Line current enters a dryer timer here and leaves through two switches: 25 A to the heater, 15 A to the drum motor. A cam lifts each moving contact through a shoe, and the part must spring back by itself. Origin on the cam's axis at the case's back, mm.

- Fixing: two 2 mm rivets on a terminal face at x −30.6, y 5.2, z 12.5 and 20.
- This part's mid-plane behind the shoes' noses, closed: drum (−11.2, 20.3), heater (−15.1, −14.9); each moves 1.6 inward to open.
- Shoe studs, 1.6 diameter: 3.3 anticlockwise and 0.3 clockwise of the nose, at z 21.1 (drum) and 17.5 (heater).
- Contacts, 6 mm head, 3 mm shank, closed: drum (−3.3, 24.7, 18.6), heater (−8.8, −21.3, 15.0).
- Stay below a gear at z 23.9 (drum) and a cam track at z 20.3 (heater).
- Warm air; 300,000 a year.

Both switches share the line, so one stamping with two wings saves a second blade and its riveting. The web between them is riveted to the terminal, and each wing bends away from it with a 1 mm radius.

The strip must be a spring and a conductor at once. I choose C50500 bronze in spring temper, 48% IACS, 0.4 mm thick. With wings 9 mm wide, the heater's 31 mm to its contact is 0.31 milliohm and loses 0.2 W at 25 A. The width also leaves metal round the 3.1 mm contact hole.

The shoe sits about 22 mm from the root and the contact 9 mm beyond it, so 1.6 mm at the shoe becomes about 2.3 mm at the contact. Two 1.7 mm holes take the shoe's studs and stop it turning. The die bends the wings 1.5 degrees past their innermost place, so they always press toward the cam.

The part in CadQuery (millimetres):

```python
"""Power blade.

It lies on its web, whose face against the terminal is z = 0, with the timer's height along y:
x, y and z here are the brief's y - 5.2, z - 5 and x + 30.6.
"""

from math import asin, atan2, cos, hypot, pi, sin, sqrt, tan
import cadquery as cq

CASE_H = 30.5
END_PLAY = 0.5
BUSH_FLANGE_T = 0.8
FLANGE_T = 1.8
FLANGE_Z = CASE_H - BUSH_FLANGE_T - END_PLAY - FLANGE_T
WAVE_H = 1.1
SHIM_T = 0.2
CLUTCH_SEAT = 0.5
CLUTCH_Z = FLANGE_Z - WAVE_H - 2 * SHIM_T
WEB = 1.5
WHEEL_Z = CLUTCH_Z - CLUTCH_SEAT - WEB
TRACK_R = 20
TRACK_STEP = 2
TRACK_H = 3.6
LOBE = 1.6
TAB_T = 0.8
TAB_X = 31
B_Y = 5.2
B_SEAT = 5  # height of the case's back where the terminal comes out
EDGE_R = 0.4
SLOT_PLAY = 0.1
RIVET_D = 2
RIVET_HEIGHTS = (7.5, 15)
RIVET_EDGE = 3
BLADE_T, BEND_R, ROOT, WING_GAP = 0.4, 1, 4.5, 0.8
SHOE_DOWN = 2
STUD_XS = (-3.3, 0.3)
STUD_D = 1.6

# the silver contact rivet, and the wing that suits it
CONTACT_D, SHANK_D = 6, 3
WING_W = 9
NOSE = 3  # depth of the follower
REACH = 9  # from the follower to the contact


def make_wing(side, track):
    """One wing of the blade, drawn with its switch open and its shoe in a valley of the cam.

    The 1.5 degrees that the die bends it further are not drawn.
    """
    level = WHEEL_Z - track * TRACK_H - WING_GAP - WING_W / 2 - B_SEAT

    # the root and the closed wing, seen from the shaft
    root_x, root_y = -TAB_X + (TAB_T + BLADE_T) / 2, B_Y + side * ROOT
    root_r = hypot(root_x, root_y)
    tangent = TRACK_R - track * TRACK_STEP + NOSE + BLADE_T / 2
    span = sqrt(root_r ** 2 - tangent ** 2)
    heading = atan2(-root_y, -root_x) + side * asin(tangent / root_r)
    bend = pi / 2 - side * heading + LOBE / span

    contact_at = span + REACH
    tip = contact_at + CONTACT_D / 2 + 0.5
    setback = (BEND_R + BLADE_T / 2) * tan(bend / 2)

    def point(along, up):
        """A point of the bent leg, counted from the root along its middle line."""
        return (
            side * (ROOT + along * cos(bend) - up * sin(bend)),
            BLADE_T / 2 + along * sin(bend) + up * cos(bend),
        )

    wing = (
        cq.Workplane("XZ", origin=(0, level + WING_W / 2, 0))
        .moveTo(0, 0)
        .lineTo(side * (ROOT - setback), 0)
        .tangentArcPoint(point(setback, -BLADE_T / 2), relative=False)
        .lineTo(*point(tip, -BLADE_T / 2))
        .lineTo(*point(tip, BLADE_T / 2))
        .lineTo(*point(setback, BLADE_T / 2))
        .tangentArcPoint((side * (ROOT - setback), BLADE_T), relative=False)
        .lineTo(0, BLADE_T)
        .close()
        .extrude(WING_W)
        .faces(">Z").edges("<Y or >Y").fillet(1)
    )

    leg = cq.Plane(
        origin=(side * ROOT, 0, BLADE_T / 2),
        xDir=(side * cos(bend), 0, sin(bend)),
        normal=(-sin(bend), 0, side * cos(bend)),
    )
    studs = level + WING_W / 2 - SHOE_DOWN
    holes = (
        cq.Workplane(leg)
        .pushPoints([(contact_at, level)])
        .circle((SHANK_D + SLOT_PLAY) / 2)
        .pushPoints([(span + side * x, studs) for x in STUD_XS])
        .circle((STUD_D + SLOT_PLAY) / 2)
        .extrude(BLADE_T, both=True)
    )
    return wing.cut(holes)


drum = make_wing(1, 0)
heater = make_wing(-1, 1)

# the web that is riveted to the terminal
bottom, top = RIVET_HEIGHTS[0] - RIVET_EDGE, RIVET_HEIGHTS[1] + RIVET_EDGE + 1
rivet_holes = (
    cq.Workplane("XY")
    .pushPoints([(0, up) for up in RIVET_HEIGHTS])
    .circle((RIVET_D + SLOT_PLAY) / 2)
    .extrude(BLADE_T)
)
result = (
    cq.Workplane("XY")
    .box(2 * RIVET_EDGE, top - bottom, BLADE_T, centered=(True, False, False))
    .translate((0, bottom, 0))
    .union(drum)
    .union(heater)
    .edges("|Z").fillet(EDGE_R)
    .cut(rivet_holes)
)
```
